This part joins a gearbox's output shaft to a wheel axle, end to end and in line. Measured from the gearbox shaft's shoulder, its 16 mm stub ends at 20 mm, the axle's 16 mm stub runs from 20.5 to a 26 mm shoulder at 41, and each stub holds a 5 × 5 × 20 key whose top stands 10 mm from the axis. It passes 18 N m steadily and 40 N m at peak, in both directions, must not creep along either shaft, and turns inside a housing of 41 mm bore, where a 7 mm hole gives a key access 31 mm from the datum, opposite the shaft keys; damp can get in, and the yearly need is 200.

Both shafts have bearings of their own and run in line, so a rigid sleeve is enough. I turn it from C45 and broach one 5 mm keyway right through, 10.3 mm from the axis, which clears the keys by 0.3.

At 40 N m each key pushes with 40 / 0.008 = 5,000 N. It stands 2 mm into the sleeve over 20 mm, so the pressure is 125 MPa, well within C45.

The outside is 30 mm. That leaves 4.7 mm over the keyway, 7 mm of thread for set screws, and 5.5 mm of air all round in the housing. The length of 40.8 stops 0.2 short of the axle's shoulder. Two M5 set screws opposite the keyway fix one shaft each: the first, at 10 mm, is tightened before the housing goes on, and the second, at 31, through its hole. Zinc plating deals with the damp.

The part in build123d (millimetres):

```python
"""Coupling."""

from build123d import *

DOWN = (Align.CENTER, Align.CENTER, Align.MAX)


def at(point, z=(0, 0, 1), x=None):
    """A place whose z axis, and if given its x axis, point as named."""
    return Location(Plane(origin=point, z_dir=z, x_dir=x))


def outline(points, inset=0):
    """A sketch through corners (x, y) or (x, y, radius), drawn in by inset. A negative radius is a chamfer."""
    if sum(a[0] * b[1] - b[0] * a[1] for a, b in zip(points, [*points[1:], points[0]])) < 0:
        points = points[::-1]
    with BuildSketch(mode=Mode.PRIVATE) as shape:
        Polygon(*[p[:2] for p in points], align=None)
        for x, y, *radius in points:
            if radius:
                (fillet if radius[0] > 0 else chamfer)(shape.vertices().sort_by_distance((x, y, 0))[0], abs(radius[0]))
        if inset:
            offset(amount=-inset, kind=Kind.INTERSECTION)
    return shape.sketch


def oblong(wide, high, radius=0, centre=(0, 0)):
    with BuildSketch(mode=Mode.PRIVATE) as shape:
        RectangleRounded(wide, high, radius) if radius else Rectangle(wide, high)
    return Pos(*centre) * shape.sketch


def turned(profile):
    """A body of revolution about z through corners (diameter, z) or (diameter, z, radius)."""
    with BuildPart() as body:
        revolve(Plane.XZ * outline([(p[0] / 2, *p[1:]) for p in profile]), Axis.Z)
    return body.part


def drill(places, d, depth):
    """Flat-bottomed holes into the part that is being built, down the z axis of each place."""
    with Locations(*places):
        Cylinder(d / 2, depth, align=DOWN, mode=Mode.SUBTRACT)


COUPLING_AT = 5
BEARING_AT = 49
COUPLING_SCREWS = (15, 36)
COUPLING_LONG = BEARING_AT - 3 - COUPLING_AT - 0.2
COUPLING, COUPLING_KEYWAY = [(16, 0, -0.5), (30, 0, -0.5), (30, COUPLING_LONG, -0.5), (16, COUPLING_LONG, -0.5)], 10.3


def keyed(profile, wide, to):
    """A turned hub with a keyway through its bore, toward +x."""
    with BuildPart() as hub:
        add(turned(profile))
        extrude(oblong(to, wide, 0, (to / 2, 0)), 100, both=True, mode=Mode.SUBTRACT)
    return hub.part


with BuildPart() as coupling:
    add(keyed(COUPLING, 5, COUPLING_KEYWAY))
    drill([at((-15, 0, z - COUPLING_AT), (-1, 0, 0)) for z in COUPLING_SCREWS], 5, 9)  # a set screw on each shaft

result = coupling.part
```
